A microscope's hollow stand is open at the back; this part closes it and carries the power socket. Datum: optical axis x = 0, bench z = 0, mid-plane y = 0, x to the rear.
- Opening: from z = 7 up the back and over the top to x = 89.3. Half width 36.0 there, widening 0.8° a side rearward.
- Stand's back curve at y = 0 (x, z): (201.2, 0) to (201, 95), then tangent arcs to (162.5, 218) and (83, 281). To each side the stand's back falls inward by 0.8°, which is 0.5 mm at the opening's edges. Do not stand proud of it.
- M3 threads, facing rearward at y = 0: (192, 45), (184, 150), (120, 250).
- Socket: 8 mm thread, 10 mm collar on x = 198.5, at y = -22, z = 22; 13 mm nut inside.
- Hand window: centre z = 200, 68 high and 56 wide at x = 240, corners R8, narrowing 1° a side forward. Line it as far as the arm's inner wall, an arc through (109, 228.5), (127.3, 192), (134.2, 150).
- Handled daily indoors. 5,000 a year.

The cover is a large curved skin with a socket, a lined window and three fixings, all facing the rear. At 5,000 a year that suits one ABS moulding.

The skin is 2 mm thick at y = 0 and lies 0.5 mm inside the stand's curve there. The stand falls away by 0.5 mm to each side, so the side edges of a skin that ran straight across would be only flush with it, and a small mismatch would leave one proud. The outer face therefore falls by the same 0.8° a side, while the inner face runs straight across; the side edges lie 0.5 mm inside the stand's and are 1.5 mm thick. It keeps at least 0.2 mm of clearance at each side and follows the opening's 0.8° flare.

Three bosses reach forward to the threaded faces. Each has a 6.5 mm well, so the screw heads sink out of the hand's way and bear on a 2 mm floor with a 3.4 mm hole. The socket gets the same treatment: a 13 mm recess and a 2 mm panel with an 8.2 mm hole, clamped between collar and nut.

A 2 mm sleeve lines the window and stops 0.4 mm short of the arm's inner wall, so that it cannot hold the cover off its bosses. Bosses and wells taper by 1° for release.

The model, in build123d:

```python
"""Rear cover."""

from math import radians, tan
from build123d import *

UP = (0, 0, 1)
BACK = (1, 0, 0)
FRONT = (-1, 0, 0)
CUT, SMOOTH = Mode.SUBTRACT, "tangent arc"
FOOT_H = 7
ARM_TOP = 281
DRAFT = 0.8
SPINE = [(201.2, 0), (201, 95), (SMOOTH, 162.5, 218), (SMOOTH, 83, ARM_TOP)]
ARM_ROOM = [(22, 290), (22, 258.6), (44, 257, 66.5, 254.3), (89.5, 246.3, 109, 228.5), (127.3, 192, 134.2, 150), (133.8, 120, 132, 85), (131.5, 72), (132.5, -20), (260, -20), (260, 290)]
WINDOW_W, WINDOW_Z, WINDOW_H, WINDOW_R = 52, 200, 64, 6  # the carrying window
COVER_SCREWS = [(192, 45), (184, 150), (120, 250)]  # x, z
COVER_HALF, COVER_FROM, JACK = 35.8, 89.5, (198.5, -22, 22)  # the socket takes the standard 5.5 x 2.1 plug of a 6 V 2 A mains adapter


def outline(points):
    """A face from corners (x, y), arcs (x, y on the way, x, y at the end) and tangent arcs (SMOOTH, x, y)."""
    edges = []
    for a, b in zip(points, [*points[1:], points[0]]):
        if len(b) == 4:
            edges.append(Edge.make_three_point_arc(a[-2:], b[:2], b[2:]))
        elif len(b) == 3:
            edges.append(Edge.make_tangent_arc(a[-2:], edges[-1] % 1, b[1:]))
        elif a[-2:] != b:
            edges.append(Edge.make_line(a[-2:], b))
    face = Face(Wire(edges))
    return face if face.normal_at().Z > 0 else -face


def prism(face, plane, depth, taper=0):
    with BuildPart() as part:
        extrude(face, depth)
        if taper:
            draft(part.faces().sort_by(Axis.Z)[1:-1], Plane.XY, taper if depth > 0 else -taper)
    return plane * part.part


def peg(at, way, d, length, taper=1):
    """A boss or core pin, d at its tip, that widens along way."""
    return Solid.make_cone(d / 2, d / 2 + length * tan(radians(taper)), length, Plane(at, z_dir=way))


def window(wall=0):
    """The carrying window, which narrows toward the front."""
    with BuildSketch() as mouth:
        RectangleRounded(WINDOW_H + 4 + 2 * wall, WINDOW_W + 4 + 2 * wall, WINDOW_R + 2 + wall)
    return prism(mouth.face(), Plane((240, 0, WINDOW_Z), x_dir=UP, z_dir=FRONT), 150, 1)


def cover_bay(floor, play=0):
    """The rear cover lies between the arm's side walls."""
    half = COVER_HALF + play
    return prism(outline([(-half, floor), (half, floor), (half, 290), (-half, 290)]), Plane.YZ.offset(COVER_FROM - play), 170, -DRAFT)


def behind(grow, fall=0):
    """All that lies within the stand's back curve, grown by so much at y = 0 and falling inward by so many degrees a side."""
    with BuildPart() as part:
        for y in (-100, 0, 100):
            with BuildSketch(Plane.XZ.offset(y)):
                add(outline([(0, 0), *SPINE, (0, ARM_TOP)]))
                offset(amount=grow - abs(y) * tan(radians(fall)), kind=Kind.INTERSECTION)
        loft(ruled=True)
    return part.part


with BuildPart() as cover:
    add(cover_bay(FOOT_H))
    split(bisect_by=Plane.XY.offset(FOOT_H), keep=Keep.TOP)
    add(behind(-2.5), mode=CUT)
    with BuildPart():  # the window's lining
        add(window(2))
        extrude(Pos(0.4, 0, 0) * (Plane.XZ * outline(ARM_ROOM)), 50, both=True, mode=Mode.INTERSECT)
    add([peg((x, 0, z), BACK, 10.5, 30) for x, z in COVER_SCREWS] + [peg((JACK[0] - 2, *JACK[1:]), BACK, 17, 6)])
    add(behind(-0.5, DRAFT), mode=Mode.INTERSECT)  # the outer face falls to each side with the stand's
    add([window(), peg(JACK, BACK, 13, 4), *(peg((x + 2, 0, z), BACK, 6.5, 30) for x, z in COVER_SCREWS)], mode=CUT)
    add([peg((x, 0, z), BACK, 3.4, 3) for x, z in COVER_SCREWS] + [peg((JACK[0] - 2, *JACK[1:]), BACK, 8.2, 3)], mode=CUT)

result = cover.part
```
